Behind each front corner of a small driverless vehicle stands a slim post that backs the plastic body. Two arms per side hold it off the bumper, one high and one low. The same arm should serve all four places.

Frame: x across, y rearward from the front axle, z up.

- Bumper tubes: 40 wide, centred on y = -320, ending at x = 560. The upper arm lies on the top face at z = 500, the lower one under the face at z = 170.
- Post: inner face at x = 801. It covers y -347 to -304 at the upper arm and -351 to -330 at the lower.
- The nose panel's inner face is at y = -340.
- The steered front tyre sweeps a circle of radius 315 about x = 805, y = 0.
- Load: 150 N at the post, in any direction.
- Rain and spray; 240 a year.

The arm is a cantilever of 241 mm from the bumper's end to the post, in a slot between nose panel and tyre. A flat plate suits that, laser cut from 6 mm S355 with no bend, so it can be turned over for the other side.

It starts at the bumper's full 40 mm width and laps the tube by 80 mm, which gives the weld its length. From the tube's end the rear edge runs forward, and at the post the arm is 18 mm wide. That keeps it about 6 mm clear of the tyre's circle; a parallel arm would end at y = -300, inside it. The front edge stays straight at y = -340. The lower post ends at y = -330, so only 10 of the 18 mm meet it there, and 8 stand free behind it. Welded above and below with a 3 mm throat, those 10 mm carry 150 N in shear at 2.5 MPa.

The weak direction is up and down: 150 N x 0.241 m = 36 N m on a 40 x 6 section gives 151 MPa, under half of yield.

The part in CadQuery (millimetres):

```python
"""Corner arm. Tapers from the bumper's width, to clear the steered tyre; y counts from the bumper's middle, and z from the middle of the plate's thickness."""

import cadquery as cq

LINER_X = 805
LINER_T = 3
RIM_X = LINER_X + LINER_T  # the side frames are bonded here
THIN_BED = 2  # the adhesive between the plastic body and the post
HALF = 20
BUMPER_L = 1120
CORNER_T = 5
CORNER_ARM_T = 6
CORNER_ROOT_X = 480
CORNER_X = RIM_X - THIN_BED - CORNER_T

arm = (
    cq.Workplane("XY")
    .polyline([(CORNER_ROOT_X, -HALF), (CORNER_X, -HALF), (CORNER_X, -2), (BUMPER_L / 2, HALF), (CORNER_ROOT_X, HALF)])
    .close()
    .extrude(CORNER_ARM_T / 2, both=True)
)

result = arm
```
